To keep a gripper's finger parallel as it opens, two of these links guide it, one above and one below, alongside the crank that drives it. Taking the link's fixed pivot as datum, its moving pivot is 31 mm away, and both are steel bushes 4.47 mm across with 3.2 mm of free length; when the gripper is closed, the crank lies parallel in the same plane, with its centre line 9.1 mm to one side and its edge 4.6 mm nearer. Each link is pushed or pulled with up to 45 N and swings 53°, dry and indoors, and the year's need is 8,000.

The link only carries force along its length, so a straight bar with two eyes is enough. Its width is limited by the crank beside it: 9.1 - 4.6 leaves 4.5 mm from centre line to crank. I make the link 7.6 mm wide, which keeps 0.7 mm clear in the closed position. Opening moves the two apart.

Beside each eye 1.55 mm of metal remains. The section there carries 45 / (3.1 × 3) = 5 MPa, so aluminium 5052 has ample strength and keeps the gripper light.

The outline is laser cut from 3 mm sheet, which leaves 0.1 mm on each side along the bush. A laser-cut hole alone would be too loose and rough for a pivot, so both eyes are reamed to 4.5 mm and run with 0.03 mm of play. Tumbling and black anodising follow. The link is symmetrical and fits either way round, above or below.

The model, in build123d:

```python
"""Guide link."""

from math import atan2, degrees, dist
from build123d import *

SLOT_W = 3.4
PLATE_T = 3
CRANK = 31
GUIDE_W = 7.6
PIVOT_EYE = 4.5


def slots(ends, width=SLOT_W):
    """Slots between pairs of end centres."""
    with BuildSketch(mode=Mode.PRIVATE) as face:
        for a, b in ends:
            with Locations(((a[0] + b[0]) / 2, (a[1] + b[1]) / 2)):
                SlotCenterToCenter(dist(a, b), width, rotation=degrees(atan2(b[1] - a[1], b[0] - a[0])))
    return face.sketch


def circles(places, d):
    with BuildSketch(mode=Mode.PRIVATE) as face:
        with Locations(*places):
            Circle(d / 2)
    return face.sketch


with BuildPart() as link:
    with BuildSketch():
        add(slots([((0, 0), (CRANK, 0))], GUIDE_W))
        add(circles([(0, 0), (CRANK, 0)], PIVOT_EYE), mode=Mode.SUBTRACT)
    extrude(amount=PLATE_T)

result = link.part
```
